- Joins one leg of a folding carrying handle to the end wall of a microplate magazine. The handle must turn by hand, yet stay where it is left.
- Datum: the wall's outer face. A captive M4 nut sits behind it, on the pivot's axis.
- Handle leg: 3 mm thick, 22 mm wide with a round end, bore 8.2 mm.
- Between wall and leg lies a wave washer, 8.4 × 16 mm, which gives its friction at a height of 0.85 mm.
- Load: half of a 54 N magazine, 27 N across the axis.
- A second magazine carries the same joint opposite this one. The midplane between them is 7.5 mm from the wall.
- Wiped with 70% ethanol.
- 800 a year.

The screw has to be tight while the handle stays movable, so the pivot is a shouldered spacer. Its 7.9 mm journal is 3.85 mm long, the leg's 3 mm plus 0.85 mm for the washer. It bears on the wall, and tightening the screw cannot squeeze the washer further.

The cap is 26 mm across and 3 mm thick. It holds the leg against the washer's push. An M4 countersunk head disappears in it, which matters here: the pivot ends 6.85 mm from the wall, so two opposite caps pass 1.3 mm apart, and a raised head would collide.

All its faces are round about one axis, so it is turned from aluminium bar and anodised. Strength decides nothing: 27 N × 2.35 mm = 63 N mm on a tube of 7.9 by 4.5 mm is about 1.5 MPa. The cap's outer edge has a 1 mm chamfer.

CAD program (build123d, mm):

```python
"""Handle pivot."""

from build123d import *

HANDLE_T = 3
WAVE_GAP = 0.85
PIVOT_D, PIVOT_L, CAP_D, CAP_T = 8, WAVE_GAP + HANDLE_T, 26, 3
FACING = {"+z": Rot(0, 0, 0), "-z": Rot(180, 0, 0), "-y": Rot(90, 0, 0), "+y": Rot(-90, 0, 0), "+x": Rot(0, 90, 0), "-x": Rot(0, -90, 0)}
CUT = Mode.SUBTRACT


def spots(points, level=0, out="+z"):
    """Places on the face that looks toward `out` at that level; the points give the other two axes."""
    k = "xyz".index(out[1])
    return [Pos(*p[:k], level, *p[k:]) * FACING[out] for p in points]


def drill(places, d, depth):
    with Locations(*places):
        Cylinder(d / 2, depth, align=(Align.CENTER, Align.CENTER, Align.MAX), mode=CUT)


def sink(places, d, depth):
    """A clearance hole, countersunk for ISO 10642."""
    drill(places, {3: 3.4, 4: 4.5, 5: 5.5}[d], depth)
    with Locations(*places):
        Cone(0, 1.12 * d, 1.12 * d, align=(Align.CENTER, Align.CENTER, Align.MAX), mode=CUT)


def turned(*profile):
    """A profile of (radius, z), revolved about z."""
    with BuildSketch(Plane.XZ) as section:
        Polygon(*profile, align=None)
    revolve(section.sketch, Axis.Z)


with BuildPart() as pivot:
    r, top = PIVOT_D / 2 - 0.05, PIVOT_L + CAP_T
    turned((0, 0), (r, 0), (r, PIVOT_L), (CAP_D / 2, PIVOT_L), (CAP_D / 2, top - 1), (CAP_D / 2 - 1, top), (0, top))
    sink(spots([(0, 0)], top), 4, top)

result = pivot.part
```
